- Closes an opening in a robot's connector plate, and carries the small battery board behind it, so that a cell can be changed without unplugging the robot's main leads.
- Datum: centre of the opening, which is 93 × 52 mm.
- Connector plate: M4 threads at (±52, ±18).
- Board: 90 × 50 mm, on four M3 standoffs at (±41, ±21), fixed from outside.
- The load is only the board and one AA cell, shaken by a carriage that stops from 1 m/s.
- The robot's 220 V motor leads end behind the connector plate, which is earthed; the lid must be earthed through it.
- Indoors, with coolant mist.
- 120 a year.

Board and lid come out together, so the lid is simply a flat plate that the board hangs from. It is 2 mm DC01, laser cut and powder coated, with no bends.

At 116 × 58 mm it overlaps the opening by 11.5 mm at the ends, where the M4 screws sit, and by 3 mm along the sides. The corners are rounded to 4 mm.

Four 4.5 mm holes take the screws into the connector plate. Four 3.4 mm holes take the standoff screws, which fall inside the opening, so the standoffs pass through with the board. The lid has no seal: it keeps out chips and fingers, but fine mist can creep in along the 3 mm edges.

Powder coat all over would insulate the lid from its screws and the plate, and a loose motor wire could then make it live. So the coat is masked to leave a bare spot, 10 mm across, on the outside round two opposite M4 holes, at (52, 18) and (−52, −18). One spot would earth the lid, but the lid also fits turned end for end, and the screw there would then meet another thread. Both screws get toothed washers and go in without thread locker, and the connector plate's designer is asked to keep their two threads free of paint. Once they are tight, grease over the washers and the bare steel keeps the mist from rusting them. Washers and fresh grease go back on after each change of cell.

The model, in CadQuery:

```python
"""Battery lid."""

import cadquery as cq

CLEAR = {3: 3.4, 4: 4.5, 5: 5.5, 6: 6.6, 8: 9, 10: 11, 12: 13.5, 16: 17.5}  # clearance holes


def grid(dx, dy, x=0, y=0):
    return [(x + i * dx / 2, y + j * dy / 2) for i, j in ((1, 1), (-1, 1), (-1, -1), (1, -1))]


BOARD_HOLES = grid(82, 42)
LID_L = 116
LID_W = 58
LID_T = 2
LID_R = 4
LID_SCREWS = grid(104, 36)  # the first and third earth the lid: no powder coat within 10 across, outside


lid = (
    cq.Workplane("XY")
    .box(LID_L, LID_W, LID_T, centered=(True, True, False))
    .edges("|Z")
    .fillet(LID_R)
    .faces(">Z")
    .workplane(origin=(0, 0, LID_T))
    .pushPoints(LID_SCREWS)
    .hole(CLEAR[4])
    .faces(">Z")
    .workplane(origin=(0, 0, LID_T))
    .pushPoints(BOARD_HOLES)
    .hole(CLEAR[3])
)

result = lid
```
